- Four of these uprights tie together the roller cage that climbs a 101.6 mm square mast. Each carries one end of four roller axles.
- Datum: the mast's axis and the cage's middle height.
- Axle lines lie 73.6 mm from the mast's axis: at heights of +113 and -113 mm those parallel to one mast face, at +83 and -83 mm those square to them.
- At two diagonally opposite uprights the upper two axles arrive with a plain end of 15.875 mm that must float, and the lower two with an M10 end, drawn up by a nut 16 mm across flats. At the other two uprights these ends change places.
- The faces that the roller stacks bear on lie 55 mm from the mast's axis.
- End plates, 192 mm square, close the cage at 143.65 mm above and below.
- Load at an axle end: 0.4 kN in work, several times that for an instant in an overrun, square to the mast's face.
- 800 a year.

Axles come from two directions at right angles, so I want two walls at right angles: a length of rolled angle, 38.1 x 38.1 x 4.76 mm, sawn to 287.3 mm to fit between the end plates. I set its heel toward the mast, 55 mm from the axis both ways. Each leg then stands square to its axles and takes the roller's push in its own plane. In work an axle presses 400 N / (10 x 4.76 mm) = 8 MPa on the smallest hole, so mild steel has a large reserve for an overrun, and it welds well.

The holes lie 18.6 mm from the heel. An M10 nut's corner needs 9.2 mm, and the other leg leaves 13.8 mm. The upper holes are 16 mm, to let the plain ends float, and the lower ones 10.2 mm. Welding pulls the cage about, so the holes are drilled in line afterwards. Two of the four stand upside down, so one piece serves all the corners.

The model, in OpenSCAD:

```openscad
// Corner angle.
// Drilled in line after welding. Each leg takes the thick end of one axle and the threaded end of another.
// The origin is the heel's outer corner at the cage's middle height, 55 mm from the mast's axis both ways.

$fn = 96;

HEAVY = 4.76;
PLATE = 6.35;
MAST = 101.6;
CAGE_L = 300;
ANGLE = 38.1;
ANGLE_AT = 55;
ROLLER_D = 46;
ROLLER_TIERS = [113, 83];  // the axles of the front and rear rollers, and of the side rollers
ROLLER_AT = (MAST + ROLLER_D) / 2 - 0.2;  // the tyres are pressed on the mast
AXLE_HOLES = [16, 10.2];
SIDES = [1, -1];
ANGLE_L = CAGE_L - 2 * PLATE;
eps = 0.01;

module axle_hole(d) {
    translate([0, 0, -eps])
        cylinder(d = d, h = HEAVY + 2 * eps);
}

module corner_angle() {
    difference() {
        linear_extrude(ANGLE_L, center = true)
            polygon([[0, 0], [ANGLE, 0], [ANGLE, HEAVY], [HEAVY, HEAVY], [HEAVY, ANGLE], [0, ANGLE]]);

        for (i = [0, 1]) {
            translate([0, ROLLER_AT - ANGLE_AT, SIDES[i] * ROLLER_TIERS[0]])
                rotate([0, 90, 0])
                    axle_hole(AXLE_HOLES[i]);
            translate([ROLLER_AT - ANGLE_AT, 0, SIDES[i] * ROLLER_TIERS[1]])
                rotate([-90, 0, 0])
                    axle_hole(AXLE_HOLES[i]);
        }
    }
}

corner_angle();
```
